This is the fixed body of a small 80:1 strain wave reducer, and it takes the output reaction, up to 87 Nm. Measure from the motor face, z = 0, plus toward the motor: the motor adapter has a Ø42 bore and six M4 screws on Ø71, and the fixed link a Ø63 bore and six M4 bolts between them. A greased 160-tooth cup, module 0.24 and Ø38.76 over its tips, runs from z = 2 to −6.5, its rim lifted 0.24 mm at two lobes, with a Ø37.5 barrel behind. At z = −19.5 sits a Ø60 bearing ring with a Ø45 socket 4.8 deep, an O-ring at its mouth, eight M3 screws on Ø54 reaching 7 mm in, and a 1.5 mm dowel on Ø54.5, midway between two screws, standing out 2.25 mm. The bearing's inner ring, Ø41.2, turns with the output and reaches up to z = −22.5. We need 3,000 a year.

The adapter, link, bearing and teeth must share one axis, so I cut their seats and the teeth in one piece. Ductile iron is sand cast near to shape, then turned, drilled and tapped. For 80:1 the 160-tooth cup needs 162 teeth here. Their roots lie on Ø39.44, which leaves 1.28 mm of wall inside the Ø42 pilot, too little for a separate tooth ring. The space behind the teeth opens to Ø45 and ends in a Ø42 throat, so a broach passes straight through and grease has room round the cup.

The flange is Ø79 × 8, which leaves 1.75 mm outside the Ø4.5 bolt holes. A Ø63 × 4 register centres the link. At the other end a Ø44.98 × 4.5 spigot centres the bearing, with eight M3 threads 8 mm deep round it. The dowel's hole is Ø1.9 × 3, loose on purpose, as it only sets the angle. A groove 1.5 mm deep in the motor face takes a 2 mm O-ring.

CAD program (FreeCAD, mm):

```python
"""Housing. Mounting flange, case and circular spline in one piece."""

import math
import FreeCAD as App
import Part
from FreeCAD import Vector

MODULE = 0.24
CUP_TEETH = 160
RING_TEETH = CUP_TEETH + 2
GAP_R, FLANK_ANGLE, FLANK_L = 0.175, 9, 0.11  # double-arc teeth: a full round root and a short straight flank
TIP_R, TIP_SWEEP = 0.3, 45  # the arc on which the teeth beside a lobe bear
RING_ADDENDUM, RING_DEDENDUM = 0.16, 0.28  # on a lobe the teeth stand 1.4 modules deep, without backlash
RING_TIP_D = MODULE * RING_TEETH - 2 * RING_ADDENDUM
RING_ROOT_D = MODULE * RING_TEETH + 2 * RING_DEDENDUM
TEETH_W = 8.5
M3, M4, M5 = 3, 4, 5
PITCH = {M3: 0.5, M4: 0.7, M5: 0.8}
CLEAR_D = {M3: 3.4, M4: 4.5, M5: 5.3}  # ISO 273 medium, M5 fine
DRILL_POINT = 140
LEAD_IN = 0.5
EDGE = 0.3
BREAK = 0.2
SLIP = 0.02
FLANGE_D, FLANGE_T = 79, 8
BOLT_CIRCLE, BOLTS = 71, 6
PILOT_D, PILOT_H, PILOT_FILLET = 42, 2, 0.2  # h7, centres the motor adapter, which seats flat with an edge break of 0.2
GROOVE_ID, GROOVE_OD, GROOVE_DEPTH = 51.5, 57.5, 1.5  # for the motor adapter's 53 x 2 O-ring
REGISTER_D, REGISTER_L = 63, 4  # h7, centres the unit in the fixed link
BODY_D = 60
JOINT_Z = -19.5
SPIGOT_D, SPIGOT_L = 45, 4.5  # centres the output bearing and the cup in the teeth
THROAT_D, CAVITY_D, CAVITY_Z, CAVITY_L, CAVITY_FILLET = 42, 45, -8, 3, 1  # grease room round the cup
TEETH_Z = PILOT_H - TEETH_W
RING_CIRCLE = 54
MOUNT_SCREWS = 8
RING_CLOCK = 180 / MOUNT_SCREWS  # angle of the dowel's hole, midway between two screws
MOUNT_THREAD, MOUNT_DRILL = 8, 10
CLOCK_D, CLOCK_DEPTH = 1.9, 3  # loose hole for the bearing ring's 1.5 mm dowel, which only sets the angle
STEP_D = 49
CLOCK_CIRCLE = (STEP_D + BODY_D) / 2  # the dowel stands midway between a Ø49 step inside the bearing ring and its Ø60 outside
KEY_ANGLE = -6
BEARING_W = 6.5
BALL_Z = PILOT_H - BEARING_W / 2

ORIGIN, X, Z = Vector(0, 0, 0), Vector(1, 0, 0), Vector(0, 0, 1)


def rims(part, *circles):
    """The round edges about the axis, each given as (diameter, z)."""
    rounds = [e for e in part.Edges if isinstance(e.Curve, Part.Circle)]
    return [e for d, z in circles for e in rounds
            if abs(2 * e.Curve.Radius - d) < 1e-4 and (e.Curve.Center - Vector(0, 0, z)).Length < 1e-4]


def half_section(*corners):
    """The face of a turned piece, from corners given as (diameter, z)."""
    points = [Vector(d / 2, 0, z) for d, z in corners]
    return Part.Face(Part.makePolygon(points + points[:1]))


def polar(length, angle):
    return Vector(length * math.cos(math.radians(angle)), length * math.sin(math.radians(angle)), 0)


def polar_copies(shape, radius, count, start=0):
    """Copies of a shape on a circle about the axis, each turned with its place."""
    first = shape.translated(Vector(radius, 0, 0))
    return [first.rotated(ORIGIN, Z, start + i * 360 / count) for i in range(count)]


def gap_profile():
    """The gap between two teeth, of cup and housing alike: its root at the origin, open toward +X."""
    a = Vector(GAP_R, 0, 0) + polar(GAP_R, 90 + FLANK_ANGLE)
    b = a + polar(FLANK_L, FLANK_ANGLE)
    tip_centre = b + polar(TIP_R, 90 + FLANK_ANGLE)
    m = tip_centre + polar(TIP_R, FLANK_ANGLE - 90 + TIP_SWEEP / 2)
    c = tip_centre + polar(TIP_R, FLANK_ANGLE - 90 + TIP_SWEEP)
    a2, b2, m2, c2 = [Vector(p.x, -p.y, 0) for p in (a, b, m, c)]
    curves = [
        Part.Arc(c, m, b),
        Part.LineSegment(b, a),
        Part.Arc(a, ORIGIN, a2),
        Part.LineSegment(a2, b2),
        Part.Arc(b2, m2, c2),
        Part.LineSegment(c2, c),
    ]
    return Part.Wire([curve.toShape() for curve in curves])


def tooth_gap():
    face = Part.Face(gap_profile())
    face.translate(Vector(0, 0, -TEETH_W))
    return face.extrude(Vector(0, 0, 2 * TEETH_W))


def point_length(d):
    return d / 2 / math.tan(math.radians(DRILL_POINT / 2))


def blind_thread(d, thread, drill):
    """A countersunk tapped hole from z = 0 toward +Z, with the drill's point."""
    core = d - PITCH[d]
    return half_section((0, 0), (d + 2 * BREAK, 0), (d, BREAK), (d, thread), (core, thread), (core, drill),
                        (0, drill + point_length(core))).revolve(ORIGIN, Z, 360)


def countersunk_hole(d, sink, depth):
    """A flat-bottomed hole from z = 0 toward -Z, with a 90 degree countersink."""
    return half_section((0, 0), (d + 2 * sink, 0), (d, -sink), (d, -depth), (0, -depth)).revolve(ORIGIN, Z, 360)


mount_hole, gap = blind_thread(M3, MOUNT_THREAD, MOUNT_DRILL), tooth_gap()
register_z, spigot_z, spigot_d = -FLANGE_T - REGISTER_L, JOINT_Z - SPIGOT_L, SPIGOT_D - SLIP

housing = half_section(
    (RING_TIP_D, PILOT_H), (PILOT_D, PILOT_H), (PILOT_D, 0), (FLANGE_D, 0), (FLANGE_D, -FLANGE_T),
    (REGISTER_D, -FLANGE_T), (REGISTER_D, register_z), (BODY_D, register_z), (BODY_D, JOINT_Z),
    (spigot_d, JOINT_Z), (spigot_d, spigot_z), (THROAT_D, spigot_z), (THROAT_D, JOINT_Z),
    (CAVITY_D, CAVITY_Z - CAVITY_L), (CAVITY_D, CAVITY_Z), (RING_TIP_D, TEETH_Z)).revolve(ORIGIN, Z, 360)
housing.rotate(ORIGIN, Z, KEY_ANGLE)  # the seam runs through the middle of a tooth gap
housing = housing.makeChamfer(LEAD_IN, rims(housing, (FLANGE_D, 0), (FLANGE_D, -FLANGE_T), (REGISTER_D, register_z)))
housing = housing.makeChamfer(EDGE, rims(housing, (PILOT_D, PILOT_H), (RING_TIP_D, PILOT_H), (BODY_D, JOINT_Z),
                                         (spigot_d, spigot_z), (THROAT_D, spigot_z)))
housing = housing.makeFillet(PILOT_FILLET, rims(housing, (PILOT_D, 0)))
housing = housing.makeFillet(CAVITY_FILLET, rims(housing, (CAVITY_D, CAVITY_Z)))

groove_base = Vector(0, 0, -GROOVE_DEPTH)
groove = Part.makeCylinder(GROOVE_OD / 2, GROOVE_DEPTH, groove_base).cut(
    Part.makeCylinder(GROOVE_ID / 2, GROOVE_DEPTH, groove_base))
housing = housing.cut(groove)
housing = housing.makeChamfer(BREAK, rims(housing, (GROOVE_OD, 0), (GROOVE_ID, 0)))

holes = polar_copies(countersunk_hole(CLEAR_D[M4], LEAD_IN, FLANGE_T), BOLT_CIRCLE / 2, BOLTS)
holes += polar_copies(countersunk_hole(M4, EDGE, FLANGE_T), BOLT_CIRCLE / 2, BOLTS, 180 / BOLTS)
holes += polar_copies(mount_hole.translated(Vector(0, 0, JOINT_Z)), RING_CIRCLE / 2, MOUNT_SCREWS)
clock_hole = countersunk_hole(CLOCK_D, EDGE, CLOCK_DEPTH).rotated(ORIGIN, X, 180)
holes += polar_copies(clock_hole.translated(Vector(0, 0, JOINT_Z)), CLOCK_CIRCLE / 2, 1, RING_CLOCK)
housing = housing.cut(holes)

gap = gap.rotated(ORIGIN, Z, 180).translated(Vector(0, 0, BALL_Z))
housing = housing.cut(polar_copies(gap, RING_ROOT_D / 2, RING_TEETH, KEY_ANGLE))

result = housing
Part.show(result)
```
